The hollow pivot of a microscope's binocular. Datum: the head's top face; angles are measured round the axis.

- Head: M20 × 1 hole, 8 mm deep.
- Two eye housings turn on it, bore 24 mm: one from 4 to 36 mm, the other from 36 to 70 mm.
- Light comes up the axis. A prism, 14 mm across, stands on the axis at 18 mm for one eye and at 48 mm for the other. Each has a 14 × 14 mm arm to its housing, at 145 and 35 degrees.
- Each arm swings 21 degrees one way and 15 the other.
- 3 mm stop pins stand at 8 mm (148 degrees) and 38 mm (32 degrees).
- A cap with an M12 × 1 stud, 8.5 mm long, presses a spring washer on the upper housing.
- Someone may push an eyepiece sideways with 50 N, 127 mm up.
- 400 a year.

Pivot, light tube and prism clearance share one piece of brass, which runs well against aluminium housings. The outside is 23.95 mm, with a 30 mm flange under the lower housing. The bore is 14.5 mm, just wider than the prisms. The top end stops at 69.5 mm, below the housing's, so that the washer stays loaded.

Each arm needs a window. At 21 degrees its flank reaches 0.7 mm past the axis at the bore's wall, so the window is cut to 1 mm past it, and is 14.6 mm high. That leaves less than half the ring, the weakest section. With 50 N at 116 mm above the lower window's bottom edge, the stress is about 5,800 / 194 = 30 MPa, well within brass.

The tube is turned and threaded first. Its thread may come tight at any angle, so each tube is screwed home in its own head and marked there; then the windows are milled and the pin holes reamed, at angles taken from that mark. Thread locker holds the tube in the head.

CAD program (FreeCAD, mm):

```python
"""Hinge tube. Each eye's prism reaches the axis through a window. The head's top face, the brief's datum, is at z = 90."""

import FreeCAD as App
import Part
from FreeCAD import Vector
from math import cos, radians, sin

PLAY = 0.05
VIEW_LENGTH = 90
EYE_ANGLE = 35
KNUCKLES = (94, 126, 160)


def polar(radius, angle):
    return radius * cos(radians(angle)), radius * sin(radians(angle))


def radial(angle, radius, z):
    """A place at the point whose z axis looks away from the tube's axis."""
    return App.Placement(Vector(*polar(radius, angle), z), App.Rotation(Vector(0, 0, 1), Vector(*polar(1, angle), 0)))


EYES = [App.Placement(Vector(), App.Rotation(Vector(0, 0, 1), a)) for a in (EYE_ANGLE, 180 - EYE_ANGLE)]
EYE_PINS = [radial(EYE_ANGLE - 3, 8, 128), radial(183 - EYE_ANGLE, 8, 98)]
EYE_BEAMS = (138, 108)


def turned(*profile):
    """A profile of (diameter, z) revolved about z."""
    points = [Vector(d / 2, 0, z) for d, z in profile]
    section = Part.Face(Part.makePolygon(points + points[:1]))
    return section.revolve(Vector(0, 0, 0), Vector(0, 0, 1), 360)


def hinge_tube_blank():
    """The male thread has a relief at its shoulder and a chamfer at its tip."""
    d, pitch = 20, 1
    core = d - 1.4 * pitch
    tip = VIEW_LENGTH - 8
    return turned(
        (14.5, tip), (core, tip), (d, tip + 0.7 * pitch),
        (d, VIEW_LENGTH - 1.6 * pitch), (core, VIEW_LENGTH - 1.6 * pitch), (core, VIEW_LENGTH),
        (30, VIEW_LENGTH), (30, KNUCKLES[0] - PLAY),
        (24 - PLAY, KNUCKLES[0] - PLAY), (24 - PLAY, 159.5),
        (12, 159.5), (12, 149), (14.5, 149),
    )


cuts = []
for eye, z in zip(EYES, EYE_BEAMS):
    window = Part.makeBox(14, 26, 14.6, Vector(-1, -13, z - 7.3))
    cuts.append(window.transformed(eye.toMatrix()))
for place in EYE_PINS:
    hole = Part.makeCylinder(1.5, 7, Vector(0, 0, -2))
    cuts.append(hole.transformed(place.toMatrix()))

result = hinge_tube_blank().cut(cuts)
Part.show(result)
```
